Six electronics units of a mobile robot have to go into its hull as one assembly, wired and tested on the bench. Each has a 100 × 64 mm base with M3 holes at ±46 and ±28 mm from its centre. From the tray's centre, the units sit at x ±51 and y -70, 0 and 70 mm. Solder pins stick out below the boards, so they need about 5 mm of air. The hull's floor is a flat 2 mm sheet, 220 mm wide between the walls, free from x -112 to 104. Four M4 screws come up through it at (±80, ±35). The robot bumps over kerbs and down stairs. We need 30 a year.

Twenty-four mounting holes and four floor screws need threads in exact places, so the tray is one piece of 6061-T6, milled from a block, with its posts standing on a 2 mm plate. It measures 204 × 208 mm, which leaves 6 mm to each wall.

Counted with the plate, the posts are 8 mm high, so boards sit 6 mm above the plate and their pins stay clear. Along the middle, the posts of neighbouring boards are only 10 mm apart; each pair is joined into one short bar, which is stiffer and quicker to mill round. The M4 screws from below get bosses 9 mm wide and 6 mm high, threaded right through and low enough to stay under the boards.

Under each unit a 72 × 40 mm window is cut out. The six windows save about 90 g and leave a grid of ribs that ties the posts together.

The model, in CadQuery:

```python
"""Electronics tray."""

import cadquery as cq


def corners(x, y, at=(0, 0)):
    return [(at[0] + i * x, at[1] + j * y) for i, j in ((1, 1), (-1, 1), (-1, -1), (1, -1))]


TRAY = (204, 208, 8)
TRAY_SCREWS = corners(80, 35)
BAYS = [(x, y) for y in (-70, 0, 70) for x in (-51, 51)]
BOARD_HOLES = corners(46, 28)


def moved(points, by):
    return [(x + by[0], y + by[1]) for x, y in points]


posts = [q for bay in BAYS for q in moved(BOARD_HOLES, bay)]

windows = cq.Workplane("XY").pushPoints(BAYS).rect(72, 40).extrude(2).edges("|Z").fillet(10)

result = (
    cq.Workplane("XY")
    .rect(*TRAY[:2])
    .extrude(2)
    .edges("|Z")
    .fillet(4)
    .cut(windows)
    .pushPoints([q for q in posts if abs(q[0]) > 10])
    .circle(3.3)
    .extrude(TRAY[2])
    .pushPoints([(0, y) for x, y in posts if 0 < x < 10])
    .slot2D(10 + 6.6, 6.6)
    .extrude(TRAY[2])
    .pushPoints(TRAY_SCREWS)
    .circle(9 / 2)
    .extrude(6)
    .pushPoints(posts)
    .circle(3 / 2)
    .cutBlind(TRAY[2])
    .pushPoints(TRAY_SCREWS)
    .circle(4 / 2)
    .cutBlind(6)
)
```
